- Backs the coil spring of a fuse's upper contact. On the pole it lies above that contact and should keep rain off the spring.
- Datum: the spring's axis, on the face where the spring seats; x toward the fuse tube, z across the axis.
- The spring is 18 mm outside and 14 mm inside. It pushes with 95 N when closed and about 107 N as the tube's cap passes, and must stay centred.
- The foot of a contact leaf, 34 mm wide, lies against the same face. Two M8 bolts at z −85 and −107 pass through it into an arm 50 mm wide, which starts at x 2.
- The contact leaf moves in front of the spring, and its tip leans back across this face's plane above z 40.
- Decades of coastal weather; 3,000 a year.

The spring pushes 85 mm beyond the nearest bolt. A flat 2 mm sheet, 62 mm wide, would bend back 107 × 85³ / (3 × 193,000 × 41.3) = 2.7 mm there and lose part of the contact force. Folding both edges into a channel 18 mm deep makes it over a hundred times stiffer, and the sheet can stay at 2 mm.

The same lips shelter the spring from the sides. They are 58 mm apart inside, so they pass the 50 mm arm with 4 mm on each side. The hood ends 16 mm past the axis, below the leaf's leaning tip.

A dimple 2 mm high and 12 mm across at its base stands inside the spring and centres it with 1 mm of play all round.

Stainless 304 needs no coating: salt air stains it and pits it lightly, which a 2 mm sheet can bear. Where stains matter too, 316 resists them better. The blank is cut, dimpled with a small punch and bent on a brake, with inner radii of 2 mm. The lips' free corners are rounded to 6 mm.

The part in FreeCAD (millimetres):

```python
"""Hood."""

import FreeCAD as App
import Part
from FreeCAD import Vector

M8_HOLE = 9
HOOD_BOLT_Z = (549, 571)
TUBE_Z = 656
LEAF_FOOT = 538
DIMPLE_D, DIMPLE_H = 8, 2  # centres the backing spring
HOOD_W, HOOD_L, HOOD_DEEP, HOOD_T, HOOD_R = 62, 134, 18, 2, 6

X = Vector(1, 0, 0)


def block(inset, radius):
    """An upright block, inset from the outside of the hood, with its two back edges rounded."""
    back = inset - HOOD_T
    box = Part.makeBox(HOOD_DEEP, HOOD_W - 2 * inset, HOOD_L, Vector(back, inset - half, LEAF_FOOT - TUBE_Z))
    edges = [e for e in box.Edges if e.BoundBox.ZLength > 1 and abs(e.CenterOfMass.x - back) < 0.01]
    return box.makeFillet(radius, edges)


def dimple(t, place, axis):
    """The raised cone and the hollow under it; place lies on the raised side of the sheet."""
    cone = Part.makeCone(DIMPLE_D / 2 + DIMPLE_H, DIMPLE_D / 2, DIMPLE_H, place, axis)
    return cone, cone.translated(axis * -t)


raised, hollow = dimple(HOOD_T, Vector(0, 0, 0), X)
lip, half = HOOD_DEEP - HOOD_T, HOOD_W / 2

# bent sheet, with an inner bend radius of HOOD_T
hood = block(0, 2 * HOOD_T).cut(block(HOOD_T, HOOD_T))

# free corners of both lips
corners = [e for e in hood.Edges if abs(e.CenterOfMass.x - lip) < 0.01 and abs(e.Length - HOOD_T) < 0.01]
hood = hood.makeFillet(HOOD_R, corners)

hood = hood.fuse(raised).removeSplitter().cut(hollow)
for z in HOOD_BOLT_Z:
    hood = hood.cut(Part.makeCylinder(M8_HOLE / 2, 3 * HOOD_T, Vector(-2 * HOOD_T, 0, z - TUBE_Z), X))

result = hood
Part.show(result)
```
